The push handle of a walk-behind machine has a tubular grip between two side arms. A part is needed at each end of the tube to join it to its arm.

- The tube is 28 mm outside. Its ends are reamed to 24 mm, 25 mm deep.
- Between the tube's end and the arm's flat face there is a 3 mm gap, to be filled.
- The arm has a lengthwise groove with an 8.2 mm mouth and lips 2 mm thick. An M8 × 20 button-head screw sits in it, head inside, pointing into the tube. A 6.5 mm hole through the arm, in line with the screw, lets in the 5 mm hex key that tightens it.
- Someone leaning on the grip puts 150 N down on each end, across the groove. The tube must not turn or rattle.
- Bare hands, rain. 40 a year.

The tube must not turn, yet there is no room for a cross screw under the hands, so the plug is pressed in. Its spigot is 24.06 mm in a 24 mm seat and goes 21 mm deep, which leaves 4 mm free at the bottom.

A head 28 mm across and 3 mm thick fills the gap flush with the tube. It bears on the arm well to both sides of the 8.2 mm groove.

An M8 thread runs through the full 24 mm. The screw enters 18 mm, more than twice its diameter, which suits aluminium. Its shank stands in the groove's mouth and takes the lean: 150 N on 36.6 mm² is 4 MPa.

The plug is turned from 6061-T6, tapped in the same set-up and anodised.

CAD program (CadQuery, mm):

```python
"""Grip plug."""

import cadquery as cq

GRIP_D = 28
GRIP_SEAT = (24, 25)
LEAD = 0.5

result = (
    cq.Workplane("XY")
    .circle(GRIP_D / 2)
    .extrude(3)
    .edges("%CIRCLE")
    .chamfer(LEAD)
    .faces(">Z")
    .workplane()
    .circle((GRIP_SEAT[0] + 0.06) / 2)
    .extrude(24 - 3)
    .faces(">Z")
    .edges()
    .chamfer(LEAD)
    .faces(">Z")
    .workplane()
    .hole(8)
)
```
